We need the vertical member at each end of a stand that stores four folding tables. Heights are from the floor, widths from the member's centre line.

- It stands on a foot whose flat top is at 84 mm. Two 5 mm screws come up through the foot at 28 mm each side and reach 36 mm into this part.
- Two rails, 19 mm thick and on the centre line, butt on its inner face. Their ends are drilled for 4 mm screws at 190, 222, 660 and 692 mm.
- An arm lies on the inner face, with holes for 4 mm screws at 298 and 324 mm, 32 mm each side. The screws reach 14 mm in.
- A folded table leans on each edge, its top spanning 328 to 696 mm. Its legs reach 35 mm inward from that edge and must clear the rails.

It carries half of a 220 N set when lifted. Indoor use; the stand may be 820 mm high. Yearly need: 1,200.

The legs and rails settle the width. Two leg sets take 2 x 35 = 70 mm, and a 102 mm board leaves 32 mm for the 19 mm rail, so 6.5 mm is clear on each side.

I rout it from 19 mm oak with the grain upright. The edges run straight up to a shoulder at 697 mm, so the tables have a full-height rest; above it the board narrows to a round tip at about 735 mm.

The rail screws go through from the outer face, with their heads sunk 3 mm. In the carried set they work in shear, 110 N over two screws at this end. The arm's pilots are blind, 15 mm deep, so the outer face stays whole there. Two 3.5 mm pilots, 37 mm deep, enter the bottom end grain for the foot screws. The long edges are rounded 4 mm, but the bottom end stays square to sit flat on the foot.

The model, in CadQuery:

```python
"""Upright. y is the height above the floor; outer face up."""

import cadquery as cq


class Screw:
    def __init__(self, d, length, clear, pilot, bore, recess):
        self.d, self.length, self.clear = d, length, clear
        self.pilot, self.bore, self.recess = pilot, bore, recess


BOARD_T, STAND_ROUND = 19, 4
UPRIGHT_W = 102
FOOT_H = 84
FOOT_RELIEF = 30
FOOT_PITCH = 56
ARM_H = 62
ARM_Z = 342
ARM_PITCH = (64, 26)
HANDLE_Z = 676
LOWER_Z = 206
RAIL_PITCH = 32
UPRIGHT_CORNERS = [(UPRIGHT_W / 2, FOOT_H, 0), (UPRIGHT_W / 2, 697, 6), (32, 712, 40), (0, 755, 29)]
RAIL_SCREW = Screw(4, 50, 4.5, 3, 10, 3)
ARM_SCREW = Screw(4, 30, 4.5, 2.8, 10, 3)
FOOT_SCREW = Screw(5, 90, 5.5, 3.5, 10, 0)
SIDES = (-1, 1)
ARM_HOLES = [(s * ARM_PITCH[0] / 2, (t * ARM_PITCH[1] - ARM_H) / 2) for s in SIDES for t in SIDES]
ARM_PILOTS = [(x, ARM_Z + y) for x, y in ARM_HOLES]
RAIL_HOLES = [(0, z + s * RAIL_PITCH / 2) for z in (HANDLE_Z, LOWER_Z) for s in SIDES]
FOOT_HOLES = [s * FOOT_PITCH / 2 for s in SIDES]


def pilot_depth(screw, through):
    return screw.length + screw.recess - through + 1


def symmetric(half):
    """An outline from the corners of its right half."""
    corners = half + [(-x, y, r) for x, y, r in reversed(half) if x]
    points = [(x, y) for x, y, _ in corners]
    outline = cq.Sketch().polygon(points + points[:1])
    for x, y, r in corners:
        if r:
            outline = outline.vertices(cq.selectors.NearestToPointSelector((x, y, 0))).fillet(r).reset()
    return outline


def pointed(d, depth):
    """A blind hole with a drill's point."""
    return (
        cq.Workplane("XZ")
        .polyline([(0, 0), (d / 2, 0), (d / 2, -depth), (0, -depth - 0.3 * d)])
        .close()
        .revolve(360, (0, 0, 0), (0, 1, 0))
    )


def screw_hole(screw, through):
    """Counterbore, countersink and clearance hole for a wood screw."""
    apex = -screw.recess - screw.d
    clear, bore = screw.clear / 2, screw.bore / 2
    return (
        cq.Workplane("XZ")
        .polyline([(0, 1), (0, -through), (clear, -through), (clear, apex + clear), (bore, apex + bore), (bore, 1)])
        .close()
        .revolve(360, (0, 0, 0), (0, 1, 0))
    )


upright = (
    cq.Workplane("XY")
    .placeSketch(symmetric(UPRIGHT_CORNERS))
    .extrude(BOARD_T)
    .faces("<Z or >Z")
    .edges("not <Y")
    .fillet(STAND_ROUND)
)

rail_hole = screw_hole(RAIL_SCREW, BOARD_T)
for x, y in RAIL_HOLES:
    upright = upright.cut(rail_hole.translate((x, y, BOARD_T)))

arm_pilot = pointed(ARM_SCREW.pilot, pilot_depth(ARM_SCREW, BOARD_T)).rotate((0, 0, 0), (1, 0, 0), 180)
for x, y in ARM_PILOTS:
    upright = upright.cut(arm_pilot.translate((x, y, 0)))

foot_pilot = pointed(FOOT_SCREW.pilot, pilot_depth(FOOT_SCREW, FOOT_H - FOOT_RELIEF)).rotate((0, 0, 0), (1, 0, 0), 90)
for x in FOOT_HOLES:
    upright = upright.cut(foot_pilot.translate((x, FOOT_H, BOARD_T / 2)))

result = upright
```
